One of the two pivots of a microscope's tilting lamp head is a solid pin, and this note covers that one. Measure outward from the floor of its hole in the head.

The hole is 1.97 mm across and 4.8 mm deep, in ABS. After a 0.2 mm gap comes the yoke's arm, in glass-filled plastic, from 5.0 to 7.0 mm, with a 2.2 mm hole. Outside the arm is a pocket 4 mm wide and 1 mm deep; the pin may stand up to 0.5 mm out of it. The pin stays fast in the head and turns in the yoke, through about three quarters of a turn. Allow 10 N across it from a finger.

It goes in last, from outside, with no access behind. We use 50,000 a year.

The pin must be pushed in from outside and then stay, so it is a headed pin, knurled at its tip. The shank is 2 mm across: 0.03 mm tight in the head's hole, and 0.2 mm free in the yoke.

It is 7 mm long, so its end lands on the hole's floor just as the head reaches the bottom of the pocket. The press therefore stops by itself and cannot pinch the yoke's arm.

The domed head is 3.7 mm across and 1.3 mm high. It fits the 4 mm pocket and stands only 0.3 mm out, with no edge to catch a finger.

A 10 N push gives about 10 / 3.1 = 3 MPa of shear. It also bends the pin: at the middle of the yoke's arm it acts 6.0 - 4.8 = 1.2 mm from the mouth of the head's hole, which gives 10 x 1.2 / 0.785 = 15 MPa. Soft steel is ample for both. At 50,000 a year the pin is cold headed from C10C wire, with the dome upset in one blow, and blackened.

CAD program (OpenSCAD, mm):

```openscad
// Head pin.
//
// z = 0 is the underside of the pin's head, 7 mm out from the floor of the hole, and z points outward.
// YOKE_Y, PIN_Y and PIN_FLOOR are measured from the middle of the lamp head.
// The knurl, on the last 4 mm of the shank, is not drawn.

$fn = 96;

YOKE_Y = 18.5;
YOKE_T = 3;
PIN_D = 2;
PIN_HEAD = [3.7, 1.3];
PIN_Y = YOKE_Y + YOKE_T - 1;
PIN_FLOOR = 13.5;

d = PIN_HEAD[0];
h = PIN_HEAD[1];
dome = (d * d / 4 + h * h) / (2 * h);
rim = asin(d / 2 / dome);  // angle from the dome's top to its rim
steps = 24;

rotate_extrude()
    polygon(concat(
        [
            [0, PIN_FLOOR - PIN_Y],
            [PIN_D / 2, PIN_FLOOR - PIN_Y],
            [PIN_D / 2, 0],
            [d / 2, 0]
        ],
        [for (i = [1 : steps])
            let (a = rim * (1 - i / steps))
            [dome * sin(a), h - dome + dome * cos(a)]]
    ));
```
